To move a pallet fork sideways, a hydraulic rod pushes with 30 kN or pulls with 18 kN on this link between rod and fork, which the user must be able to take out without spanners. Measured from the back of the fork's shank, a block with a 25 mm bore reaches out to 30 mm, its mouth countersunk 2 mm deep and with a 6.3 mm hole across it at 17 mm, at right angles to the push; the rod's eye, 28 mm thick with a 28 mm bore, is centred at 58 mm. The frame leaves room up to 105 mm, the work is outdoors in mud, and two are used per machine, 2,000 a year.

The block holds only one end, so this is a short cantilever. With the push at the eye's centre, the bending at the countersink's foot is 30 kN x 30 mm = 0.9 kN·m. A round peg of 24.7 mm sees about 610 MPa, and some 900 if the eye bears at its far edge. That calls for 42CrMo4, hardened to 41 HRC, with a yield near 1,150 MPa. A 20 mm peg would already be at yield in the first case.

It is turned from bar, 94 mm long, with 0.3 mm of play in the block so that it goes in by hand. Both ends have 2 mm chamfers to find the bores.

Two 6.3 mm cross holes take 6 mm detent pins. One, at 17 mm, locks the peg in the block and runs through the neutral plane of the bending. The other, at 84 mm, keeps the eye on. The peg is blackened.

CAD program (OpenSCAD, mm):

```openscad
// Peg.

$fn = 96;

PEG_D = 25;
PEG_L = 94;
PEG_PLAY = 0.3;
PIN_D = 6;
LOCK_AT = 17;
PIN_AT = 84;
CHAMFER = 1;

module lock_hole() {
    translate([0, 0, LOCK_AT])
        rotate([90, 0, 0])
            cylinder(d = PIN_D + PEG_PLAY, h = 2 * PEG_D, center = true);
}

module pin_hole() {
    translate([0, 0, PIN_AT])
        rotate([0, 90, 0])
            cylinder(d = PIN_D + PEG_PLAY, h = 2 * PEG_D, center = true);
}

module peg() {
    r = (PEG_D - PEG_PLAY) / 2;
    c = 2 * CHAMFER;

    difference() {
        rotate_extrude()
            polygon([
                [0, 0],
                [r - c, 0],
                [r, c],
                [r, PEG_L - c],
                [r - c, PEG_L],
                [0, PEG_L]
            ]);
        lock_hole();
        pin_hole();
    }
}

peg();
```
